Mixed adhesive sets in its mixer tube during pauses unless the tube is kept cool. This part carries the tube's heat to a thermoelectric element.

Distances are from the tube's axis; the element lies behind it.
- Tube: plastic, 9 mm outside, laid in and taken out from the front at every change.
- Element: 30 × 30 mm, its cold face 17.8 mm behind. A soft pad, 1 mm thick when free, lies on it and should be squeezed to 0.8 mm.
- An insulating jacket presses forward-facing edges 13 mm behind the axis, inside a pocket 30.4 mm square. In front of that its opening is 17.6 mm wide.
- A clip-on cover has legs 13.2 mm apart inside, with pointed barbs 12.4 mm apart at 7 mm behind. It must hold on this part.
- A temperature probe, 3 mm in diameter, goes 12 mm deep from the upper end.
- Allow for 10 W. Quantity: 120 a year.

Heat must cross from a round tube to a flat square with little loss, so I use aluminium 6061, milled from plate.

A base 30 × 30 × 4 mm fills the space from 13 to 17 mm behind the axis. The jacket presses its front, and its back squeezes the pad to 0.8 mm. A rib 13 mm wide runs forward to 1 mm past the axis. Its U-shaped groove is 9.2 mm wide, so the tube drops in from the front with cold metal round its rear half. The walls beside it are 1.9 mm thick.

From the groove's floor to the base is 8.4 mm through 13 × 30 mm of metal, about 0.13 K/W, so 10 W costs 1.3 K.

Two shallow hollows, 0.4 mm deep, run along the rib's flanks for the cover's barbs. They are milled from the ends, like the groove. The probe's 3.1 mm hole lies in solid metal between groove and base and reads the block, not the room.

The model, in CadQuery:

```python
"""Cold block. Takes the mixer's heat to the thermoelectric element. The mixer lies in its open groove, and the cap snaps into the rib's two hollows.
The tube's axis runs along z at x = -18, y = -52; the element lies toward +y, and +z is up, toward the probe's end."""

import cadquery as cq

ROD_Y = -52
MIXER_X = -18
MIXER_D = 9
SINK_Y = -31
COLD_Z = (-82, -52)
RIB_HALF = 6.5
RIB_FRONT = -53
CAP_BARB_Y = -45
CAP_BARB = 0.3
PROBE_AT = (MIXER_X, -41, COLD_Z[1])
ELEMENT_ROOM = 4

height = COLD_Z[1] - COLD_Z[0]
back = SINK_Y - ELEMENT_ROOM
groove = MIXER_D + 0.2
barb_x = RIB_HALF + 3.2 - CAP_BARB - 0.1

cold = (
    cq.Workplane("XY", origin=(MIXER_X, 0, COLD_Z[0]))
    # plate against the element, and the rib
    .moveTo(0, (SINK_Y - 8 + back) / 2)
    .rect(30, back - (SINK_Y - 8))
    .extrude(height)
    .moveTo(0, (RIB_FRONT + back) / 2)
    .rect(2 * RIB_HALF, back - RIB_FRONT)
    .extrude(height)
    # open groove for the mixer
    .moveTo(0, ROD_Y)
    .circle(groove / 2)
    .cutBlind(height)
    .moveTo(0, (RIB_FRONT + ROD_Y) / 2)
    .rect(groove, ROD_Y - RIB_FRONT)
    .cutBlind(height)
    # hollows for the cap's barbs
    .pushPoints([(-barb_x, CAP_BARB_Y), (barb_x, CAP_BARB_Y)])
    .circle(6.4 / 2)
    .cutBlind(height)
    # probe hole
    .faces(">Z")
    .workplane(origin=PROBE_AT)
    .hole(3.1, 12)
)

result = cold
```
